A machine cabinet is built from flat plates, 6 mm thick. This part joins two of them at a right angle along each long edge, from inside.
- Each plate has four clearance holes for M6, at 83 and 250 mm either side of the edge's middle and 14 mm from the inner corner.
- The screws come from outside, and nobody can hold a nut once the cabinet is closed.
- Free length between the end plates: 528 mm.
- Worst load: the whole machine on the hoist, 91 kg or 890 N, along one joint.
- The plates must be earthed through the joint.
- Dry workshop with grinding dust; 160 a year.

Closed-in screws need threads in the part itself. Steel angle bar of 25 × 25 × 6 mm already has the right shape, so it is only sawn, drilled and tapped in a jig.

The 6 mm leg gives M6 six full threads; a 3 mm leg would give three. Each leg has four tapped holes, 14 mm from the corner. Shared over four screws, 890 N is about 220 N each, which is little for M6. The 25 mm leg leaves 11 mm of metal beyond the hole's centre.

I cut it to 526 mm, so 1 mm stays free at each end and a rough saw cut never holds the end plates apart. Zinc plating keeps rust off and still conducts, so bare plate on plated angle makes the earth joint.

The part in FreeCAD (millimetres):

```python
"""Long angle."""

import FreeCAD as App
import Part
from FreeCAD import Vector

PY = Vector(0, 1, 0)
PZ = Vector(0, 0, 1)

CAB_L = 540
PLATE = 6
EDGE = 20  # screws from the edges
INNER_L = CAB_L - 2 * PLATE
LONG_STATIONS = (-250, -83, 83, 250)
ANGLE_LEG = 25
ANGLE_T = 6
LONG_ANGLE_TAPS = [
    (6, ANGLE_T, PZ, [Vector(x, EDGE - PLATE, 0) for x in LONG_STATIONS]),
    (6, ANGLE_T, PY, [Vector(x, 0, EDGE - PLATE) for x in LONG_STATIONS]),
]


def drill(shape, *patterns):
    """Cuts hole patterns into the shape. Threads stand at their major diameter."""
    holes = [Part.makeCylinder(d / 2, depth, point, way) for d, depth, way, at in patterns for point in at]
    return shape.cut(holes)


length = INNER_L - 2
taps = LONG_ANGLE_TAPS

corners = [
    (0, 0),
    (ANGLE_LEG, 0),
    (ANGLE_LEG, ANGLE_T),
    (ANGLE_T, ANGLE_T),
    (ANGLE_T, ANGLE_LEG),
    (0, ANGLE_LEG),
    (0, 0),
]
profile = Part.Face(Part.makePolygon([Vector(-length / 2, y, z) for y, z in corners]))
angle = profile.extrude(Vector(length, 0, 0))
angle = drill(angle, *taps)

result = angle
Part.show(result)
```
